Shape the padding of a weight bench's seat. Datum is the front edge of its plywood board, level with the board's lowest face.

The board is 18 mm thick and 327 long. It is 378 mm wide for the first 66 mm and then narrows to about 264 at the rear, where the back pad follows. Its underside is stepped up 1 mm for the cover's hem, over the first 92 mm and for 25 mm along the sides and rear, so the board is 17 mm thick there. A 1 mm cover is stretched over everything. The finished seat should be about 380 mm wide and 360 long, with its top 69 mm above the datum.

Users of up to 130 kg sit on it, often with their knees bent over the front, and must not feel the board's edge there. Under the first 70 mm of the board, steel parts begin 50 mm down. They rise to 38 mm down at 105 mm behind its front edge, and from there a steel plate bears on the board through 1 mm of cloth.

Knees over the front edge ask for a round nose, not a slab with a corner. The foam ends in a roll of 51 mm radius that reaches 32 mm ahead of the board and hangs 34 mm below it. With its cover on, it stays about 31 mm clear of the steel.

The roll also wraps under the board for about 67 mm, so the front edge is buried on both sides. It stops well short of the steel plate. Above the board the foam is 50 mm thick.

In plan it follows the board and narrows toward the back pad. The edges are rounded at 11 mm, so the cover stretches over them without a sharp fold.

It is polyurethane foam of about 80 kg/m³, moulded in one piece, since the nose would be hard to cut from sheet. The mould opens sideways, because the lip under the board would catch in one that opens upward. The foam is glued to the board.

The model, in FreeCAD:

```python
"""Seat foam. x runs to the rear and z up; the datum, the board's front edge, is at x = -440, z = 0."""

from math import atan2, cos, tan

import FreeCAD as App
import Part
from FreeCAD import Vector

PAD_H, PAD_R, CORNER_R = 69, 12, 28
BOARD = 18
COVER = 1
SEAT_BOARD_X = -440
SEAT_SIDE, SEAT_ROLL_X, SEAT_ROLL_R = ((-374, 190), (-112, 133)), -421, 52


def seat_slab(inset, front, top):
    (waist, wide), (rear, narrow) = SEAT_SIDE
    taper, radius = atan2(wide - narrow, rear - waist), CORNER_R - inset
    side = [
        (front, wide - inset),
        (waist - inset * tan(taper / 2), wide - inset),
        (rear - inset, narrow + inset * tan(taper) - inset / cos(taper)),
    ]
    corners = [(x, -y) for x, y in side] + side[::-1]
    outline = Part.makePolygon([Vector(x, y, inset) for x, y in corners + corners[:1]])
    slab = Part.Face(outline).extrude(Vector(0, 0, top - inset))
    uprights = [
        e for e in slab.Edges if e.BoundBox.ZLength > 1 and e.CenterOfMass.x > front + 1
    ]
    return slab.makeFillet(radius, uprights)


def seat_roll(inset):
    end = SEAT_SIDE[0][1] - inset
    roll = Part.makeCylinder(SEAT_ROLL_R - inset, 2 * end)
    roll.Placement = App.Placement(
        Vector(SEAT_ROLL_X, end, PAD_H - SEAT_ROLL_R), App.Rotation(Vector(1, 0, 0), 90)
    )
    rims = [e for e in roll.Edges if isinstance(e.Curve, Part.Circle)]
    return roll.makeFillet(PAD_R - inset, rims)


def seat_body(inset):
    width = 3 * SEAT_SIDE[0][1]
    front_space = Part.makeBox(
        2 * SEAT_ROLL_R, width, 2 * SEAT_ROLL_R, Vector(SEAT_ROLL_X, -width / 2, inset)
    )
    top = PAD_H - inset
    slab = seat_slab(inset, SEAT_ROLL_X, top)
    top_edges = [
        e
        for e in slab.Edges
        if e.CenterOfMass.z > top - 0.1 and e.CenterOfMass.x > SEAT_ROLL_X + 1
    ]
    slab = slab.makeFillet(PAD_R - inset, top_edges)
    return seat_roll(inset).cut(front_space).fuse(slab).removeSplitter()


board = seat_slab(COVER, SEAT_BOARD_X, BOARD)

result = seat_body(COVER).cut(board).removeSplitter()
Part.show(result)
```
